First gear of a robot's wheel drive, 40,000 a year (two per robot). It sits on a plain steel motor shaft, 2.00 mm in diameter, which ends 10 mm from the motor's mounting face. The motor's boss takes up the first 2 mm.

It drives a nylon wheel of 28 teeth, module 0.5, pressure angle 20°, profile shift -0.3, on a pin 9.5 mm from the shaft. The wheel's teeth lie between 3.15 and 5.65 mm from the mounting face. The ratio is 2.8:1.

The motor runs at about 5,500 rpm and gives 2.3 mN·m at most, in both directions. The gears are greased and run indoors. The pinion must not creep loose on the smooth shaft.

A smooth 2 mm shaft calls for a press fit, and a plastic bore would relax in time. Free-cutting brass keeps its grip, turns easily and runs well against nylon.

The bore is 1.98 mm, a 0.02 mm press, with a 0.3 mm chamfer at one end to start it on the shaft. Ten teeth follow from the ratio. A profile shift of +0.3 reduces their undercut and matches the wheel's -0.3, so the centre distance stays at 9.5 mm. The root circle is 4.05 mm across, which leaves 1.0 mm of brass round the bore.

The tooth load is small: 2.3 / 2.5 = 0.9 N. The pinion is 4 mm long, so it covers the 2.5 mm wheel with room for error in pressing. The teeth run from end to end, so the hob passes straight through.

CAD program (CadQuery, mm):

```python
"""Motor pinion. z = 0 is its end toward the motor, 2.8 mm from the motor's mounting face."""

import math
import cadquery as cq

LEAD_IN = 0.3  # at the mouth of a bore and the end of a shaft
MODULE, STAGES = 0.5, [(10, 28), (10, 30), (10, 32), (10, 46)]
PINION_L, PINION_BORE = 4, 1.98  # pressed onto the motor's shaft
PRESSURE_ANGLE, SHIFT, ADDENDUM, DEDENDUM, BACKLASH = 20, 0.3, 1, 1.25, 0.2


def lead_in(d):
    return cq.Solid.makeCone(d / 2 + LEAD_IN, d / 2 - LEAD_IN, 2 * LEAD_IN)


def teeth(module, count, shift):
    """The outline of an involute wheel; a tooth points along x."""
    alpha, pitch_r = math.radians(PRESSURE_ANGLE), module * count / 2
    base_r, tip_r, root_r = pitch_r * math.cos(alpha), pitch_r + module * (ADDENDUM + shift), pitch_r - module * (DEDENDUM - shift)

    def involute(r):
        a = math.acos(min(base_r / r, 1))
        return math.tan(a) - a

    def half(r):
        return math.degrees((math.pi / 2 + 2 * shift * math.tan(alpha) - BACKLASH / 2) / count + involute(pitch_r) - involute(r))

    def spot(r, angle):
        return r * math.cos(math.radians(angle)), r * math.sin(math.radians(angle))

    low, step = max(base_r, root_r), 360 / count
    mid_r = (low + tip_r) / 2
    outline = cq.Workplane("XY").moveTo(*spot(root_r, -half(low)))
    for k in range(count):
        middle = step * k
        if root_r < base_r:
            outline = outline.lineTo(*spot(low, middle - half(low)))
        outline = (
            outline
            .threePointArc(spot(mid_r, middle - half(mid_r)), spot(tip_r, middle - half(tip_r)))
            .threePointArc(spot(tip_r, middle), spot(tip_r, middle + half(tip_r)))
            .threePointArc(spot(mid_r, middle + half(mid_r)), spot(low, middle + half(low)))
        )
        if root_r < base_r:
            outline = outline.lineTo(*spot(root_r, middle + half(low)))
        outline = outline.threePointArc(spot(root_r, middle + step / 2), spot(root_r, middle + step - half(low)))
    return outline.close()


pinion = (
    teeth(MODULE, STAGES[0][0], SHIFT)
    .moveTo(0, 0)
    .circle(PINION_BORE / 2)
    .extrude(PINION_L)
    .cut(lead_in(PINION_BORE))
)

result = pinion
```
